The user presses this part with a finger to free a drone's 83 g battery, and it must snap shut by itself when the battery is pushed home. It rides in the battery's end cap and hooks behind the upper edge of the drone's tail opening, in a wall 1.1 mm thick that leans 0.3 mm forward from its foot up to there. From that edge and the foot of the tail's outer face, the cap's top opening is 13.6 mm wide and reaches from 1.1 to 6.5 mm aft; the cap's surface there falls from 1.9 to 1.2 mm above the edge, and there is room down to 4.3 mm below it in the middle and 5 mm at the sides. Only from 3.8 mm aft, between 3.6 and 6.8 mm to each side of the middle, does it go down to 11 mm, with a rail of the cap behind it. Forward, a notch in the battery's case lets the hook through: it is 8.2 mm wide, open at the top, and reaches 5.5 mm forward of that foot and 3 mm below the edge. A spring 2.6 mm across, 6 mm long when fitted, stands on a shelf 4.3 mm below the edge and pushes up with 3 to 6 N. Stops in the cap, from 6.9 mm to each side of the middle outward, face each other 0.6 and 3 mm below the edge; between them the latch has 1.2 mm of travel. A hard landing pulls the battery with five times its weight, 4 N. Yearly quantity is 50,000.

Key, hook and guides can be one small PC-ABS moulding, because the spring is separate and nothing has to flex.

The key is 13.4 mm wide and 5.2 mm deep, and stands 1 to 2 mm proud of the cap, so a fingertip finds it. An 8 mm wide hook reaches forward under the tail's edge and rises 0.7 mm behind it. The 1.2 mm of travel therefore frees it with 0.5 mm to spare. At 4 N the hook's face bears 4 / (8 x 0.7) = 0.7 MPa, which is nothing for this plastic.

Its nose slopes at 25 degrees and starts below the edge, so pushing the battery in drives the latch down by itself.

A key pressed off centre tends to tilt in a short guide. Two legs at the back reach 7.3 mm further down and guide it over about 10 mm. Lugs at both sides meet the cap's stops, and a round socket under the key keeps the spring upright.

The part in FreeCAD (millimetres):

```python
"""Battery latch, drawn where it sits in the drone: x across from the middle, y aft from the drone's nose, z up from the floor.

The tail opening's upper edge lies at z = 45.6. The tail's outer face stands at y = 134.5 at its foot, and leans forward to 134.2 at that edge.
"""

import math
import FreeCAD as App
import Part
from FreeCAD import Vector

WALL, THIN, STOUT, DRAFT, SLIGHT, GAP = 1.1, 1.0, 1.2, 1.0, 0.8, 0.1
TAIL = 134.5
PACK_Z = 35.7
PACK_HIGH = 9.8
FLANGE_Y = TAIL + GAP
LATCH_HALF = 6.7
LATCH_TOP = 48.5
LATCH_FOOT = 43.8
LATCH_Y = 138.3
LATCH_CATCH, LATCH_RAMP, LATCH_LEG, LEG_END = 0.7, 25, (5.4, 2.6), 36.5  # with its legs the latch is guided over 10 mm
LATCH_SPRING = dict(outer=2.6, wire=0.4, coils=7, free=6.9, fitted=6)


def tan(degrees):
    return math.tan(math.radians(degrees))


def both(solid):
    """A feature and its twin on the other side."""
    return [solid, solid.mirror(Vector(0, 0, 0), Vector(1, 0, 0))]


def rect(x0, x1, y0, y1, z, r=0):
    """A rectangular wire at height z, with its corners rounded by r."""
    if not r:
        return Part.makePolygon([Vector(x0, y0, z), Vector(x1, y0, z), Vector(x1, y1, z), Vector(x0, y1, z), Vector(x0, y0, z)])
    k = r * (1 - math.sqrt(0.5))
    arcs = [
        (Vector(x0, y0 + r, z), Vector(x0 + k, y0 + k, z), Vector(x0 + r, y0, z)),
        (Vector(x1 - r, y0, z), Vector(x1 - k, y0 + k, z), Vector(x1, y0 + r, z)),
        (Vector(x1, y1 - r, z), Vector(x1 - k, y1 - k, z), Vector(x1 - r, y1, z)),
        (Vector(x0 + r, y1, z), Vector(x0 + k, y1 - k, z), Vector(x0, y1 - r, z)),
    ]
    edges = []
    for (start, middle, end), following in zip(arcs, arcs[1:] + arcs[:1]):
        edges.append(Part.Arc(start, middle, end).toShape())
        edges.append(Part.LineSegment(end, following[0]).toShape())
    return Part.Wire(edges)


def prism(x0, x1, y0, y1, z0, z1, r=0, draft=DRAFT):
    """A rectangular bar that narrows from z0 to z1 by its draft."""
    inset = abs(z1 - z0) * tan(draft)
    foot = rect(x0, x1, y0, y1, z0, r)
    end = rect(x0 + inset, x1 - inset, y0 + inset, y1 - inset, z1, r and r - inset)
    return Part.makeLoft([foot, end], True, True)


def block(x0, x1, y0, y1, z0, z1):
    return Part.makeBox(x1 - x0, y1 - y0, z1 - z0, Vector(x0, y0, z0))


CAP_Y = FLANGE_Y + THIN
LATCH_BACK = 2 * LATCH_Y - CAP_Y - GAP

front, back, hook = CAP_Y + GAP, LATCH_BACK, TAIL - WALL - 0.6
arm, catch, nose = LATCH_FOOT + STOUT, PACK_Z + PACK_HIGH + GAP + LATCH_CATCH, hook - 3

latch = prism(-LATCH_HALF, LATCH_HALF, front, back, LATCH_FOOT, LATCH_TOP, 0.6)
latch = latch.makeFillet(0.3, [e for e in latch.Edges if e.CenterOfMass.z > LATCH_TOP - 0.01])

# Legs, lugs, hook with its lead-in, and the spring's socket
legs = both(prism(LATCH_LEG[0], LATCH_HALF - GAP, back - LATCH_LEG[1], back, LATCH_FOOT, LEG_END, draft=0.6))
lugs = block(-LATCH_HALF - 1.2, LATCH_HALF + 1.2, front + 0.6, back - 0.6, LATCH_FOOT, LATCH_FOOT + STOUT)
profile = [
    (front + 0.5, LATCH_FOOT),
    (front + 0.5, arm),
    (hook, arm),
    (hook - 0.02, catch),
    (hook - 0.5, catch),
    (nose, catch - 2.5 * tan(LATCH_RAMP)),
    (nose + 0.02, LATCH_FOOT),
]
points = [Vector(-4, y, z) for y, z in profile]
catch_arm = Part.Face(Part.makePolygon(points + points[:1])).extrude(Vector(8, 0, 0))
latch = latch.multiFuse(legs + [lugs, catch_arm]).removeSplitter()

depth = LATCH_TOP - STOUT - LATCH_FOOT
radius = (LATCH_SPRING["outer"] + 0.3) / 2
socket = Part.makeCone(radius, radius - depth * tan(SLIGHT), depth, Vector(0, LATCH_Y, LATCH_FOOT))
pockets = both(prism(2.7, LATCH_LEG[0] - GAP, front + STOUT, back - STOUT, LATCH_FOOT, LATCH_TOP - STOUT))
for hollow in [socket] + pockets:
    latch = latch.cut(hollow)

result = latch
Part.show(result)
```
